A rod in the palm pulls each finger of a prosthetic hand shut through a short link made in two halves. This is the lower half: four to a hand, 4,000 a year.

Heights count from the rod's pin, a 2 mm dowel across a 3.5 mm wide clevis whose floor lies 2.5 mm below it. The link leans there by up to 21° off the rod's axis, when the finger is knocked shut. The upper half is a fork, 4 mm deep, with a 2.2 mm wide slot. Its prongs end at 5.17 mm, the slot stays parallel up to 10.3 mm, and a 2 mm cross hole lies at 7.37 mm. The halves are joined through that hole as the last step, inside the hand.

The pull reaches 920 N. Now and then the rod also pushes, and the link mustn't buckle at its joint.

With 920 N on so small a section, this needs tough steel. I cast it in 42CrMo4 by lost wax, which gives eye, shoulders and tenon in one go at 4,000 a year; only the holes are machined. It is nickelled.

The lower body is 3.2 mm thick, which leaves 0.15 mm a side in the clevis. Its eye has a 2 mm radius, so it clears the clevis floor by 0.5 mm, and is reamed 2.03 mm to run on the dowel. The steel beside that hole sees 920 / 6.3 = 146 MPa.

The tenon is 1.9 mm thick and 4 mm deep, again with 0.15 mm of cast play a side, and ends at 10 mm. At its 2 mm cross hole, 3.8 mm² carries the pull at 242 MPa.

One pin alone would let the link fold under a push. So the body's shoulders stop 0.15 mm short of the prongs and meet them when it tries.

The part in build123d (millimetres):

```python
"""Drive tongue. z = 0 is the pin at the link's upper end, 16.57 mm above the rod's pin; x runs along the pins."""

import math
from typing import NamedTuple
from build123d import *

class Drilled(NamedTuple):
    """A hole from its mouth inward. tap: length of thread of size d; sink: countersink at the mouth."""
    at: tuple
    along: tuple
    d: float
    depth: float
    tap: float = 0
    sink: float = 0
    reamed: bool = False


SCREW = {1.6: (0.35, 3.0, 1.8), 2: (0.4, 3.8, 2.2), 2.5: (0.45, 4.7, 2.7), 3: (0.5, 5.5, 3.2)}
PITCH = {d: row[0] for d, row in SCREW.items()} | {4: 0.7, 8: 1}
DOWEL_RUN = 2.03
SPRING_PIN = (2, 6, 0.4, 0.45, 0.24)  # ISO 8752: hole, length, wall, lead-in, slot
DRIVE_PIN = (-11.5, 5.5)
ROD_PIN = (-10, -11)
FORK_R = 2
FORK_L = 11.4
FORK_GAP = 2.2
FORK_ROOT = 6.6
FORK_PIN = 9.2
LINK_L = math.dist(DRIVE_PIN, ROD_PIN)
LINK_W, CAST_PLAY = 3.2, 0.15


def tangent_loop(*circles):
    """A closed outline of lines and arcs round circles (x, y, r), counter-clockwise; r is 0 at a corner and negative in a hollow."""
    spans = []
    for (x0, y0, r0), (x1, y1, r1) in zip(circles, circles[1:] + circles[:1]):
        out = math.atan2(y1 - y0, x1 - x0) - math.acos((r0 - r1) / math.hypot(x1 - x0, y1 - y0))
        way = Vector(math.cos(out), math.sin(out))
        spans.append((Vector(x0, y0) + way * r0, Vector(x1, y1) + way * r1))
    edges = []
    for (a, b), (c, _) in zip(spans, spans[1:] + spans[:1]):
        edges.append(Edge.make_line(a, b))
        if (c - b).length > 1e-6:
            edges.append(Edge.make_tangent_arc(b, b - a, c))
    return Face(Wire(edges))


def corners(*points):
    return Face(Wire.make_polygon(points))


def along_x(face, x0, x1):
    """A side profile, drawn in y and z, from x0 to x1."""
    return Solid.extrude(Plane.YZ.offset(x0) * face, (x1 - x0, 0, 0))


def block(x0, x1, y0, y1, z0, z1):
    return Solid.make_box(x1 - x0, y1 - y0, z1 - z0, Plane((x0, y0, z0)))


def turned(profile):
    """The solid that a half section of (radius, z) corners sweeps about z."""
    return Solid.revolve(Plane.XZ * corners(*profile), 360, Axis.Z)


def drill(holes):
    """The solids of Drilled holes, to be subtracted from a part. A tapped hole has its major diameter as far as the thread goes."""
    for hole in holes:
        r, core = hole.d / 2, (hole.d - PITCH[hole.d]) / 2 if hole.tap else hole.d / 2
        mouth = [(hole.sink / 2 + 1, -1), (r, hole.sink / 2 - r)] if hole.sink else [(r, -0.5 * hole.reamed)]
        step = [(r, hole.tap), (core, hole.tap), (core, hole.depth)] if 0 < hole.tap < hole.depth else [(r, hole.depth)]
        yield Plane(hole.at, z_dir=hole.along) * turned([(0, mouth[0][1]), *mouth, *step, (0, hole.depth)])


def pin_hole(spot, d, half):
    """A reamed hole across a link, along x."""
    return Drilled((-half, *spot), (1, 0, 0), d, 2 * half, reamed=True)


DRIVE_TONGUE_HOLES = [pin_hole((0, -FORK_PIN), SPRING_PIN[0], FORK_GAP / 2)._replace(reamed=False), pin_hole((0, -LINK_L), DOWEL_RUN, LINK_W / 2)]


def drive_tongue_casting():
    half, shoulder = FORK_GAP / 2 - CAST_PLAY, -FORK_L - CAST_PLAY
    with BuildPart() as tongue:  # one spring pin joins it to the fork, and its shoulders keep the link straight under a push
        add(along_x(tangent_loop((0, -LINK_L, FORK_R), (FORK_R, shoulder, 0), (-FORK_R, shoulder, 0)), -LINK_W / 2, LINK_W / 2))
        add(block(-half, half, -FORK_R, FORK_R, shoulder, -FORK_ROOT))
    return tongue.part


with BuildPart() as tongue:
    add(drive_tongue_casting())
    add(list(drill(DRIVE_TONGUE_HOLES)), mode=Mode.SUBTRACT)

result = tongue.part
```
